- One sheet of the iron core in a ten-pole servo rotor. The core is 42 mm long and carries two rows of magnets.
- Magnets: ten in a row, glued on a 36 mm circle. Each spans 32° and is 21 long. The rows must stand 3° apart to cut cogging.
- Shaft: knurled seat of 22.06, with a clocking groove 3.05 wide and 1.3 deep.
- End rings: ten 3 mm holes on a radius of 15.5, in line with the poles of the row beside them.
- Torque 7.17 N m peak; 4,500 rpm.
- The sheets should reach assembly as packs, not loose.
- 840,000 a year.

At 840,000 sheets a year a progressive die makes everything, the stacking included. Electrical steel 0.5 thick gives 21 mm in 42 sheets, one pack for each magnet row.

A tab in the 22 mm bore, 3 wide and 1 high, runs in the shaft's groove. The poles lie 1.5° off it. With one pack turned over, the two rows stand 3° apart, and both packs are alike.

Ten ribs, 1.1 wide and 0.6 high, place the magnets. The gap between two magnets is 4° on a radius of 18, or 1.26, so each magnet has about 0.08 of play beside its rib.

Five half-sheared pegs, 2 across and 0.25 high, press into the pits of the next sheet with 0.02 of grip and lock the pack. They lie on the 15.5 radius at every second pole, in line with holes in the end ring. The tab only clocks the sheet; the knurl carries the torque.

If every sheet had pegs, each pack would lock in the die to the one before it and the column would not part into packs of 42. So in one sheet of every 42 the die pierces the five peg places right through, at 1.98, with punches that work on that stroke alone: the first of each pack, which lies against the end ring. The next sheet's pegs grip in these holes and end 0.25 short of the ring. The program builds both sheets; its result is the one with pegs, 41 of every 42.

The model, in build123d:

```python
"""Rotor lamination."""

import math
from build123d import *

CORE_SEAT_D = 22
ROTOR_CORE_D = 36
ROTOR_SHEET = 0.5
PEGS, PEG_D, PEG_H, PEG_R, PEG_GRIP = 5, 2, 0.25, 15.5, 0.02  # half-sheared; they lock the sheets into packs in the die
TAB_W = 3
TAB_H = 1
POLES = 10
MAGNET_SKEW = 3  # half a cogging period between the rows
ROTOR_RIB_W, ROTOR_RIB_H, ROTOR_RIB_R = 1.1, 0.6, 0.25  # place the magnets


def polar(radius, degrees):
    return radius * math.cos(math.radians(degrees)), radius * math.sin(math.radians(degrees))


def circle_of(radius, angles):
    return [polar(radius, a) for a in angles]


POLE_AT = MAGNET_SKEW / 2  # from the tab: a pack that is turned over lies a whole skew from the other
PEG_PLACES = circle_of(PEG_R, [POLE_AT + k * 360 / PEGS for k in range(PEGS)])

with BuildPart() as blank:
    with BuildSketch():
        Circle(ROTOR_CORE_D / 2)
        with PolarLocations(ROTOR_CORE_D / 2, POLES, POLE_AT + 180 / POLES):
            RectangleRounded(2 * ROTOR_RIB_H, ROTOR_RIB_W, ROTOR_RIB_R)
        Circle(CORE_SEAT_D / 2, mode=Mode.SUBTRACT)
        with Locations((CORE_SEAT_D / 2, 0)):
            RectangleRounded(2 * TAB_H, TAB_W, ROTOR_RIB_R)
    extrude(amount=ROTOR_SHEET)

with BuildPart() as lamination:
    add(blank.part)
    for level, d, mode in ((ROTOR_SHEET, PEG_D, Mode.ADD), (0, PEG_D - PEG_GRIP, Mode.SUBTRACT)):  # a peg above, a pit below
        with BuildSketch(Plane.XY.offset(level)):
            with Locations(*PEG_PLACES):
                Circle(d / 2)
        extrude(amount=PEG_H, mode=mode)

with BuildPart() as first_lamination:  # the first of every 42; pierced, so that it can't lock to the pack before
    add(blank.part)
    with Locations(*PEG_PLACES):
        Hole((PEG_D - PEG_GRIP) / 2)

result = lamination.part
```
